A small drone's camera tilts under its nose and is let down into place through a hatch in the floor above it. This part closes the hatch. Sizes in mm from the middle of the tilt axis: x across, y rearward, z up.
1. Sit on the floor at z 8.9, on two 1.4 screws at x ±10.8, y 4. Cover the hatch in it, x ±8.2, y -7.3 to 7.1.
2. Keep the camera's 4 mm trunnions, which end at x ±9.8, down in slots open at the top. The slots are 4.15 wide at the axis, in cheeks that start at x ±8.3. The trunnions must still turn.
3. Stop the tilt beyond 50°, when the cable spout, 3.3 high and reaching 9.5 back from the axis, swings up.
4. Back the nose lens: flange 17 x 5.6, centre z 14.2, rear face y -7.0, with a 5 mm lamp socket behind its middle.
5. Bear a 5 N finger push up on the camera.
6. 200,000 a year.

Everything this part does happens above or below one flat floor, so it is a 1.2 mm plate with features on both faces. It is moulded in ABS in a two-part mould without slides.

Two fingers reach 6.8 mm down the cheek slots and end 0.075 mm above the trunnions. They are 3.9 mm wide at the tip, so they drop into the 4.15 mm slots. The 5 N push puts 2.5 N on each finger, in plain compression, and the two screws hold the plate down.

The plate's underside is the tilt stop. The spout's corner meets it where 9.5 sin θ + 1.65 cos θ = 8.9, at about 57°, so no separate stop is needed.

On top, two fins 1.2 mm thick stand at x ±6 to ±7.2. They pass either side of the lamp socket and end 0.1 mm behind the lens's flange.

The model, in CadQuery:

```python
"""Camera clamp. Covers the camera's hatch, shuts its trunnions in, stops its spout at full tilt and backs the nose lens.

The origin is the aircraft's; the brief's datum, the middle of the tilt axis, lies at CAMERA_AT. The axes point the same way."""

import math
import cadquery as cq

DRAFT = 0.6  # degrees, on the fingers and fins
CLEAR_D = 1.7
FRONT_Z = 33.5
HINGE_PLAY = 0.075  # all round
WINDOW_LOW = -5.3
LENS_FLANGE_Y = -62.1
CAMERA_AT = (0, -54, 19.3)
CAMERA_FRONT = 7
TRUNNION_D = 4
TRUNNION_END = 9.8
CHEEK_X = 8.3
CHEEK_BACK_Y = -46.8
DECK_FRONT_Z = FRONT_Z + WINDOW_LOW  # top of the floor that the plate sits on
CLAMP_SCREW = (10.8, -50)
CLAMP_T = 1.2


def both(x, y):
    return [(x, y), (-x, y)]


def rib(x0, x1, y0, y1, root, tip, draft=DRAFT):
    """A drafted rib, with its sizes at the tip."""
    length, width = x1 - x0, y1 - y0
    spread = 2 * abs(tip - root) * math.tan(math.radians(draft))
    return (
        cq.Workplane("XY", origin=((x0 + x1) / 2, (y0 + y1) / 2, root))
        .rect(length + spread, width + spread)
        .workplane(offset=tip - root)
        .rect(length, width)
        .loft(ruled=True)
    )


_, y, z = CAMERA_AT
top, front = DECK_FRONT_Z + CLAMP_T, y - CAMERA_FRONT - 0.6
back = CHEEK_BACK_Y + 1

plate = (
    cq.Workplane("XY", origin=(0, 0, DECK_FRONT_Z))
    .moveTo(0, (front + back) / 2)
    .rect(2 * 10.6, back - front)
    .extrude(CLAMP_T)
    .moveTo(0, CLAMP_SCREW[1])
    .slot2D(2 * CLAMP_SCREW[0] + 4.4, 4.4)
    .extrude(CLAMP_T)
    .pushPoints(both(*CLAMP_SCREW))
    .circle(CLEAR_D / 2)
    .cutBlind(CLAMP_T)
)
finger = rib(CHEEK_X + 0.05, TRUNNION_END, y - TRUNNION_D / 2 + 0.05, y + TRUNNION_D / 2 - 0.05, DECK_FRONT_Z, z + TRUNNION_D / 2 + HINGE_PLAY)
fin = rib(6, 7.2, LENS_FLANGE_Y + 1.2, LENS_FLANGE_Y + 4, top, FRONT_Z + 1.5)

result = (
    plate
    .union(finger)
    .union(finger.mirror("YZ"))
    .union(fin)
    .union(fin.mirror("YZ"))
)
```
